Low on both sides of a driverless stacker sits a small laser scanner that looks out for feet. Its housing sticks out from the truck and gets brushed by pallets and shoes, so it needs a guard.

Datum: the scanner's upright axis, and the floor.

- The housing is 56 mm wide, from 109 to 154 mm high. Its flat outer face stands 32 mm from the axis and has two M4 threads on its middle line, at heights 116 and 136.
- The scanner looks out below the housing, over 270°. Nothing may hang lower than 100 mm.
- A steel bracket plate covers the top, with its underside at 154 mm. It reaches 50 mm to each side and 34 mm outwards, with corners of 35 mm radius.
- The truck's side stands 34 mm behind the axis.
- 300 a year, one shape for both sides.

A band round the housing takes the rubbing and leaves the view below open. I make it from 2 mm DC01 sheet, laser-cut, rolled and powder-coated.

In plan it follows the bracket plate above: 100 mm wide, with the same 35 mm corners, so nothing can hook behind an edge. The front lies flat on the scanner's face and is held by two M4 screws in 4.5 mm holes. At the sides about 20 mm of air remains to the housing, so the steel can give there before it touches.

It reaches from 104 to 153.5 mm. The lower edge covers the housing's own edge by 5 mm and stays clear of the scanner's field. The upper one leaves half a millimetre under the bracket. The ends stop 10 mm short of the truck's side. The shape is symmetrical, so one part serves left and right.

The part in build123d (millimetres):

```python
"""Corner shield. About the scanner's axis."""

import math
from build123d import *

CLEAR = {3: 3.4, 4: 4.5, 5: 5.5, 6: 6.6, 8: 9.0, 10: 11.0, 12: 13.5, 16: 17.5}  # ISO 273 medium
HALF = 400
CORNER_X = 52
CORNER_Y = 434
CORNER_TOP = 158
CORNER_T = 4
CORNER_HALF = 50
CORNER_OUT = 468
SHIELD_Z0 = 104
SHIELD_SCREWS = (116, 136)


def outline(corners, plane=Plane.XY):
    """A face through corners (u, v), rounded where one is (u, v, radius)."""
    with BuildSketch(plane) as face:
        Polygon(*[corner[:2] for corner in corners], align=None)
        for u, v, radius in (corner for corner in corners if len(corner) > 2):
            fillet(face.vertices().sort_by_distance((u, v, 0))[0], radius)
    return face.sketch


def beside(line, offset):
    """The line moved to its left by offset; bend radii follow."""
    ways = [(Vector(*b[:2]) - Vector(*a[:2])).normalized() for a, b in zip(line, line[1:])]
    moved = []
    for corner, before, after in zip(line, [ways[0], *ways], [*ways, ways[-1]]):
        middle = before + after
        point = Vector(*corner[:2]) + Vector(-middle.Y, middle.X) * (offset / (1 + before.dot(after)))
        moved.append((point.X, point.Y, *[radius - math.copysign(1, before.cross(after).Z) * offset for radius in corner[2:]]))
    return moved


def sheet_section(line, thickness, plane=Plane.XY):
    """The section of bent sheet that lies to the left of a line."""
    return outline([*line, *reversed(beside(line, thickness))], plane)


UP = (0, 0, 1)
BOTTOM = (Align.CENTER, Align.CENTER, Align.MIN)


def out(side):
    return (0, side, 0)


def facing(point, way):
    """A place at point whose z axis is way; its x axis is as near to x as can be, or else to y."""
    way = Vector(way).normalized()
    guide = Vector(0, 1, 0) if abs(way.X) > 0.9 else Vector(1, 0, 0)
    return Plane(origin=point, x_dir=guide - way * guide.dot(way), z_dir=way).location


def rods(points, way, diameter, length, mode=Mode.ADD):
    """Round bosses that stand on points."""
    with Locations(*[facing(point, way) for point in points]):
        Cylinder(diameter / 2, length, align=BOTTOM, mode=mode)


def holes(points, way, diameter, depth):
    """Holes that go in at points."""
    rods(points, way, diameter, depth, Mode.SUBTRACT)


CORNER_PLAN = [(CORNER_X + CORNER_HALF, HALF + 10), (CORNER_X + CORNER_HALF, CORNER_OUT, 35), (CORNER_X - CORNER_HALF, CORNER_OUT, 35), (CORNER_X - CORNER_HALF, HALF + 10)]

line = [(x - CORNER_X, y - CORNER_Y, *radius) for x, y, *radius in CORNER_PLAN]
with BuildPart() as shield:
    extrude(sheet_section(line, 2, Plane.XY.offset(SHIELD_Z0)), amount=CORNER_TOP - CORNER_T - SHIELD_Z0 - 0.5, dir=UP)
    holes([(0, CORNER_OUT - CORNER_Y, z) for z in SHIELD_SCREWS], out(-1), CLEAR[4], 2)

result = shield.part
```
